Job: hold an encoder's circuit board at a set distance from a spinning code disc, keep dust off the disc, and shield the reader from the motor's electrical noise.

Measure x rearward from the motor's mounting face, on the shaft axis, with angles from +y towards +z, the side of the motor's sockets.

- The motor's end shield has a flat seat at x = 59.6, and a 23 mm pilot that stands 1.2 mm above it. Its 1.5 mm locating hole lies at 0° on a 27 mm circle and is 1.5 mm deep.
- The board's front face lies at x = 69. It is 31.8 mm across, with two 1.5 mm locating holes at 0° and 180° on the same circle.
- Three M2 screws pass through board and housing into the end shield, at 90°, 210° and 330° on that circle.
- The disc is 21 mm across, at x = 65.5 to 66.5, and is fitted first.
- A cover outside leaves 34 mm.

Expect about 80 °C. We build 100,000 motors a year.

Shielding needs metal, and the screws must stay tight at 80 °C, where zinc would creep. That leaves aluminium: A380, die-cast to size, with only the three screw holes drilled.

It is a sleeve on a foot. The room inside is 23.1 mm at the mouth, to fit over the pilot, and narrows to 22.7 mm at the board. This taper is the casting's draft, and it still passes over the 21 mm disc with more than 0.8 mm all round.

The wall is about 2.5 mm thick, and so is the foot, which is 33.6 mm across. Three bosses of 4.4 mm carry the screws up to the board, so tightening them doesn't bend it.

Dowels of 1.45 mm are cast on: two locate the board, and one on the foot sets the angle in the end shield. They are 1.2 mm high, which suits the 1.5 mm deep hole.

The model, in build123d:

```python
"""Encoder housing. The board's carrier, a sleeve on a foot: it passes over the centred disc, keeps dust off it, and screens the reader."""

import functools
import math
from build123d import *

LEAD_IN, CAST_R = 0.3, 0.6
PLATE_SCREW_ANGLES = (30, 150, 270)
SCREW_BOSS_D = 4.4
COVER_PILOT_END = 59.6
CARRIER_PILOT_D = 23
ENCODER_BOARD_AT = 69
BOARD_SCREW_CIRCLE = 27
BOARD_SCREW_ANGLES = (90, 210, 330)
BOARD_HOLE_D = 2.2
CARRIER_D, CARRIER_FOOT_T, CARRIER_WALL_D, CARRIER_ROOM_D, CARRIER_PLAY = 33.6, 2.5, 27.7, 22.7, 0.1
DOWEL_D, DOWEL_H, DOWEL_HOLE_D, DOWEL_ANGLES = 1.45, 1.2, 1.5, (0, 180)  # two locate the board, and one clocks its carrier


def polar(diameter, degrees):
    return diameter / 2 * math.cos(math.radians(degrees)), diameter / 2 * math.sin(math.radians(degrees))


def across(x):
    """The plane across the shaft at x; its sketch coordinates are (y, z)."""
    return Plane.YZ.offset(x)


def outline(plane, corners):
    """A closed outline through corners (u, v) or (u, v, radius)."""
    with BuildSketch(plane) as sketch:
        with BuildLine():
            Polyline(*[c[:2] for c in corners], close=True)
        make_face()
        for u, v, radius in (c for c in corners if len(c) == 3):
            fillet(sketch.vertices().sort_by_distance((u, v, 0))[0], radius)
    return sketch.sketch


def turned(profile, axis=Axis.X):
    """A body of revolution from a profile of (place along the axis, diameter), with a radius where a corner is round."""
    with BuildPart() as body:
        revolve(outline(Plane.XY if axis == Axis.X else Plane.ZX, [(at, d / 2, *radius) for at, d, *radius in profile]), axis)
    return body.part


def step(at, d, size=LEAD_IN, way=1):
    """The chamfered start of a diameter."""
    return [(at, d - 2 * size), (at + way * size, d)]


def cone(start, end, start_d, end_d):
    return turned([(start, 0), (start, start_d), (end, end_d), (end, 0)])


def copies(shape, spots):
    """The shape at each (y, z) round the shaft."""
    return [Pos(0, y, z) * shape for y, z in spots]


BOARD_SCREWS, PLATE_SCREWS, DOWELS = ([polar(BOARD_SCREW_CIRCLE, turn) for turn in turns] for turns in (BOARD_SCREW_ANGLES, PLATE_SCREW_ANGLES, DOWEL_ANGLES))
CARRIER_MOUTH_D = CARRIER_PILOT_D + CARRIER_PLAY


@functools.cache
def carrier_casting():
    taper, foot_end = CARRIER_MOUTH_D - CARRIER_ROOM_D, COVER_PILOT_END + CARRIER_FOOT_T
    dowel = [(0, 0), (0, DOWEL_D), *step(DOWEL_H, DOWEL_D, way=-1)[::-1], (DOWEL_H, 0)]
    with BuildPart() as carrier:
        add(turned([(COVER_PILOT_END, 0), (COVER_PILOT_END, CARRIER_D), (foot_end, CARRIER_D - taper), (foot_end, CARRIER_WALL_D + taper, CAST_R),
                    (ENCODER_BOARD_AT, CARRIER_WALL_D), (ENCODER_BOARD_AT, 0)]))
        for spots, d in ((BOARD_SCREWS, SCREW_BOSS_D), (DOWELS, 2 * DOWEL_HOLE_D)):
            add(copies(cone(foot_end, ENCODER_BOARD_AT, d + taper, d), spots))
        add(turned([(COVER_PILOT_END, 0), *step(COVER_PILOT_END, CARRIER_MOUTH_D, -LEAD_IN, -1), (ENCODER_BOARD_AT, CARRIER_ROOM_D), (ENCODER_BOARD_AT, 0)]), mode=Mode.SUBTRACT)
        add(copies(turned([(ENCODER_BOARD_AT + at, d) for at, d in dowel]), DOWELS))
        add(copies(turned([(COVER_PILOT_END - at, d) for at, d in dowel]), DOWELS[:1]))
    return carrier.part


with BuildPart() as carrier:
    add(carrier_casting())
    with Locations(across(ENCODER_BOARD_AT)), Locations(*BOARD_SCREWS):
        Hole(BOARD_HOLE_D / 2)

result = carrier.part
```
